A toy ride needs an open cell holder, low beside its base. Datum: table under its middle, z up.
- Four AA cells, up to 14.5 × 50.5 mm, lie along x.
- Base beams face it at y = ±22.5. Their 5 mm pins enter at x = ±9, z = 4.5; barbs open 8 mm in.
- Contacts 0.4 mm thick stand at x = ±27.65, z = 12.2 to 24. Three are 22.6 mm wide (y = 0 left, ±14.7 right). Two are 13.3 mm wide (y = ±19.35 left), with 1.4 mm tails going down at y = ±13.4.
- The lid meets it at z = 25.2. On the right it has windows 6.4 mm wide at y = ±6.5. On the left its captive M2 screw, at x = −33.8, has thread from z = 22.7 to 20.2.
- A board and cover hang below on 2 mm tapping screws at x = −15 and 8.
- Two 1.3 mm leads need strain relief, left.
- An upright's face is at y = 31.5. On the left a beam's face is at x = −31.5, from y = 22.6 rearward and z = 9 to 18.
- 50,000 yearly.

Four cells at 14.7 mm pitch set the box at 62.6 mm square, with 1.3 mm walls and a 1.2 mm floor. Low dividers and two curved saddles place the cells. Posts, ribs and tall partitions hold each contact upright, so neighbouring contacts can't touch.

Two feet carry the box 11 mm above the table, which leaves room for the board between them. They are 8 mm thick, so the pins' barbs open just behind them. Two bosses under the floor take the cover's screws.

The lid is opened often, and M2 threads cut in plastic would wear. A steel nut is pressed into the left boss from below, at z = 20.7 to 22.3, within the screw's thread. A hot punch then pushes two lugs of the boss under the nut, so it stays up when the screw is out. On the right, two lugs fit the lid's windows. Two lugs with upright holes on the left guide the leads. The holes are 1.8 mm wide, 0.5 mm more than a lead, so that it threads in easily from below; alone they would let a pulled lead slip through and strain its joint. So a slot 1 mm wide and 2.5 mm deep runs from each hole outward across the lug's top. Each lead is pressed down into its slot before it is soldered, and is left slack from there to the joint. The slot squeezes the 1.3 mm lead by 0.3 mm, and the lead bends down at both ends of it. A pull from below therefore draws the lead against the slot's floor, not out of it, and the lug takes most of the pull. Only friction keeps the lead from sliding along the slot: at a coefficient of 0.3, the half turn over the floor lets at most 1/e^(0.3π), or 39%, of a hard pull reach the joint, and the squeeze lets through less.

ABS is injection moulded, parted at the rim. Only the feet's pin holes and coring need slides.

CAD program (CadQuery, mm):

```python
"""Battery tray. Once the nut is in, a hot punch pushes two lugs out of the boss's wall, which keep the nut up when its screw is out."""

from math import cos, radians, tan
import cadquery as cq

PITCH = 9
HALF = PITCH / 2
DRAFT = 0.6  # degrees
HOLE = 5.1
SINK, SINK_DEPTH = 6.2, 1.1  # counterbore for a pin's collar or barbs
LEAD_IN = 0.4
SCREW_PILOT = 1.6
SCREW_CLEAR = 2.3
SCREW_BOSS = 4.4
LEAD_HOLE = 1.8
LEAD_SLOT, LEAD_SLOT_DEPTH = 1, 2.5  # across a guide's top: it pinches a 1.3 mm lead
BOX, BOX_CORNER, BOX_EDGE, BOX_WALL, BOX_FLOOR = 62.6, 4, 1, 1.3, 1.2
BOX_Z = 11
RIM_Z = 25.2
FOOT_LENGTH, FOOT_THICK, FOOT_Y = 44.8, 8, 2.5 * PITCH
BOSS_X = -33.8
BOSS = 6.4
BOSS_Z = 18
NUT, NUT_THICK, NUT_Z, NUT_GRIP = 4, 1.6, 20.7, 0.08  # ISO 4032 M2, pressed into the boss from below
STAKE_WIDTH, STAKE_THICK, STAKE_IN, STAKE_OUT = 1.6, 0.9, 1.3, 2.4  # two lugs under the nut; their tips and the punch's cut, from its axis
GUIDE_X, GUIDE_Y, GUIDE, GUIDE_Z = -32.8, 16, 4.2, 16
HOOK_Y = 6.5
HOOK_WIDTH = 6
HOOK_REACH = 1.2
HOOK_THICK = 1.4
CELL, CELL_LENGTH, CELL_PITCH = 14.3, 50.3, 14.7  # AA, IEC LR6
CELL_Z = BOX_Z + BOX_FLOOR + CELL / 2
CELL_ROWS = [(k - 1.5) * CELL_PITCH for k in range(4)]
STRIP = 0.4
SPRING = 4.8
SPRING_FITTED = 4.4
COLLAR_HEIGHT = 0.6
CONTACT_X = (CELL_LENGTH + SPRING_FITTED + COLLAR_HEIGHT) / 2
TRAY_FLOOR, CONTACT_TOP = BOX_Z + BOX_FLOOR, 24
DIVIDER, DIVIDER_TOP, SADDLE_X = 1.1, 16.4, 20
PARTITION_Y, POST_WIDTH, CONTACT_PLAY = 12, 3.9, 0.15  # each contact stands on the floor between two partitions
PARTITIONS = [(end, side * (middle + way * PARTITION_Y)) for side in (-1, 1) for end, middle, way in ((-1, 0, 1), (-1, CELL_PITCH, 1), (1, CELL_PITCH, -1), (1, CELL_PITCH, 1))]  # which end, and y
CONTACT_RIBS = [(end, y) for end in (-1, 1) for y in CELL_ROWS]
BRIDGE_HALF = PARTITION_Y - DIVIDER / 2 - CONTACT_PLAY
END_IN = 2 * PARTITION_Y - BRIDGE_HALF
TAIL_WIDTH = 1.4
TAIL_Y = END_IN + TAIL_WIDTH / 2
COVER_Z = 2
COVER_SCREWS = [(-15, 0), (8, 0)]
SLOPE = tan(radians(DRAFT))


def level(z):
    return cq.Workplane("XY", origin=(0, 0, z))


def drafted_bore(d, depth):
    """The room that a core pin leaves, from its mouth at z = 0 up; d is its size at half depth."""
    return cq.Workplane("XY").circle((d + depth * SLOPE) / 2).extrude(depth, taper=DRAFT)


def drafted_down(outline, depth, draft=DRAFT):
    """A drafted body with sharp corners, from its outline at z = 0 down."""
    end = outline.offset2D(-depth * tan(radians(draft)), "intersection")[0]
    return cq.Workplane(obj=cq.Solid.makeLoft([outline, end.moved(cq.Location((0, 0, -depth)))]))


def rounded_rectangles(length, width, corner, centres):
    outline = cq.Sketch().rect(length, width).vertices().fillet(corner).reset()
    return [outline.moved(cq.Location((x, y, 0))) for x, y in centres]


def box_outline(inset=0):
    size = BOX - 2 * inset
    return cq.Sketch().rect(size, size).vertices().fillet(BOX_CORNER - inset).reset()


def foot_rooms(side):
    """Two pin holes and the coring around them, in the outer face of one foot."""
    face = cq.Plane(origin=(0, side * FOOT_Y, HALF), xDir=(1, 0, 0), normal=(0, -side, 0))
    pins = [(-PITCH, 0), (PITCH, 0)]
    holes = (
        cq.Workplane(face)
        .pushPoints(pins)
        .circle(HOLE / 2 + FOOT_THICK * SLOPE)
        .extrude(FOOT_THICK + 0.2, taper=DRAFT)
        .pushPoints(pins)
        .circle(SINK / 2)
        .extrude(SINK_DEPTH)
    )
    outlines = rounded_rectangles(7.4, 8.2, 0.6, [(k * (2 * PITCH - 0.6), side * 0.9) for k in (-1, 0, 1)])
    outlines += rounded_rectangles(6, 1.3, 0.4, [(-PITCH, side * 4.75), (PITCH, side * 4.75)])
    coring = cq.Workplane(face).placeSketch(*outlines).extrude(FOOT_THICK - 1.4, taper=DRAFT)
    return holes.union(coring)


def moulded_tray():
    floor, wall = TRAY_FLOOR, BOX / 2 - BOX_WALL
    guides = [(GUIDE_X, -GUIDE_Y), (GUIDE_X, GUIDE_Y)]
    tray = level(RIM_Z).placeSketch(box_outline()).extrude(BOX_Z - RIM_Z, taper=DRAFT)
    tray = tray.faces("<Z").edges().fillet(BOX_EDGE)
    for x, y, size, low in ((BOSS_X, 0, BOSS, BOSS_Z), (GUIDE_X, -GUIDE_Y, GUIDE, GUIDE_Z), (GUIDE_X, GUIDE_Y, GUIDE, GUIDE_Z)):
        # the lid's screw boss and the leads' two guides
        reach = -wall - x
        outline = cq.Sketch().circle(size / 2).push([(reach / 2, 0)]).rect(reach, size - 1.2).reset().clean()
        tray = tray.union(drafted_down(outline.wires().val(), RIM_Z - low).translate((x, y, RIM_Z)))
    # lugs for the lid's flap
    tray = tray.union(
        level(RIM_Z).pushPoints([(BOX / 2, -HOOK_Y), (BOX / 2, HOOK_Y)]).rect(2 * HOOK_REACH, HOOK_WIDTH).extrude(-HOOK_THICK)
    )
    tray = tray.cut(level(RIM_Z).placeSketch(box_outline(BOX_WALL)).extrude(floor - RIM_Z, taper=DRAFT))

    screw_bore = drafted_bore(SCREW_CLEAR, RIM_Z - NUT_Z).rotate((0, 0, 0), (1, 0, 0), 180)
    tray = tray.cut(screw_bore.translate((BOSS_X, 0, RIM_Z)))
    # the nut's seat, and the way to it
    hexagon = cq.Workplane("XY").polygon(6, (NUT - NUT_GRIP) / cos(radians(30)))
    tray = tray.cut(hexagon.extrude(NUT_THICK).translate((BOSS_X, 0, NUT_Z)))
    tray = tray.cut(drafted_down(hexagon.val(), NUT_Z - BOSS_Z, -3).translate((BOSS_X, 0, NUT_Z)))

    lead_bore = drafted_bore(LEAD_HOLE, RIM_Z - GUIDE_Z).rotate((0, 0, 0), (1, 0, 0), 180)
    for x, y in guides:
        tray = tray.cut(lead_bore.translate((x, y, RIM_Z)))
        # a lead is threaded in from below
        tray = tray.cut(
            cq.Workplane(obj=cq.Solid.makeCone(LEAD_HOLE / 2 + LEAD_IN, LEAD_HOLE / 2 - 0.1, 2 * LEAD_IN, cq.Vector(x, y, GUIDE_Z)))
        )
    # slots from the guides' holes outward, which pinch the leads
    slot = drafted_down(cq.Workplane("XY").rect(LEAD_SLOT, GUIDE).val(), LEAD_SLOT_DEPTH)
    for y in (-GUIDE_Y - GUIDE / 2, GUIDE_Y + GUIDE / 2):
        tray = tray.cut(slot.translate((GUIDE_X, y, RIM_Z)))

    # feet, which pin to the base beams
    foot_y = FOOT_Y - FOOT_THICK / 2
    feet = rounded_rectangles(FOOT_LENGTH, FOOT_THICK, 1, [(0, -foot_y), (0, foot_y)])
    tray = tray.union(level(BOX_Z).placeSketch(*feet).extrude(-BOX_Z, taper=DRAFT))
    tray = tray.cut(foot_rooms(1)).cut(foot_rooms(-1))

    # dividers between the cells, and two saddles under them
    tray = tray.union(
        level(floor).rarray(1, CELL_PITCH, 1, 3).rect(CELL_LENGTH - 2, DIVIDER).extrude(DIVIDER_TOP - floor, taper=DRAFT)
    )
    saddle_height = CELL / 4 - 0.6
    saddle = (
        cq.Workplane("YZ", origin=(0, 0, floor + saddle_height / 2))
        .rect(2 * wall + 0.4, saddle_height)
        .extrude(DIVIDER / 2, both=True)
    )
    for y in CELL_ROWS:
        cell = cq.Workplane("YZ", origin=(0, y, CELL_Z))
        saddle = saddle.cut(cell.circle(CELL_PITCH / 2).extrude(DIVIDER, both=True))
        saddle = saddle.cut(cell.rect(SPRING + 1, 2 * CELL).extrude(DIVIDER, both=True))
    for side in (-1, 1):
        tray = tray.union(saddle.translate((side * SADDLE_X, 0, 0)))

    for size, x, rows in (((DIVIDER, POST_WIDTH), CONTACT_X - DIVIDER / 2, PARTITIONS), ((wall - CONTACT_X + 1, DIVIDER), (wall + CONTACT_X) / 2 - 0.2, PARTITIONS),
                          ((2.4, 1.2), CONTACT_X + STRIP + 1.2, CONTACT_RIBS)):
        # posts before the contacts, partitions between them and ribs behind them
        tray = tray.union(
            level(floor).pushPoints([(end * x, y) for end, y in rows]).rect(*size).extrude(CONTACT_TOP - floor, taper=0.5)
        )
    # ways for the end contacts' tails
    tray = tray.cut(
        level(floor)
        .pushPoints([(-CONTACT_X - STRIP / 2, side * TAIL_Y) for side in (-1, 1)])
        .rect(1.2, TAIL_WIDTH + 0.2)
        .extrude(-BOX_FLOOR)
    )

    # bosses for the board and its cover
    low = COVER_Z + BOX_FLOOR
    tray = tray.union(level(BOX_Z).pushPoints(COVER_SCREWS).circle(SCREW_BOSS / 2 + 0.8).extrude(-STRIP))
    for x, y in COVER_SCREWS:
        tray = tray.union(
            cq.Workplane(obj=cq.Solid.makeCone(SCREW_BOSS / 2 - 0.2, SCREW_BOSS / 2 - 0.1, BOX_Z - low, cq.Vector(x, y, low)))
        )
        tray = tray.cut(drafted_bore(SCREW_PILOT, BOX_Z - low).translate((x, y, low)))
    return tray


stake = level(NUT_Z - STAKE_THICK).center(BOSS_X, 0)
stake_y = (STAKE_IN + STAKE_OUT) / 2
result = (
    moulded_tray()
    .cut(stake.rect(STAKE_WIDTH, 2 * STAKE_OUT).extrude(BOSS_Z - NUT_Z))
    .union(stake.pushPoints([(0, -stake_y), (0, stake_y)]).rect(STAKE_WIDTH, STAKE_OUT - STAKE_IN).extrude(STAKE_THICK))
)
```
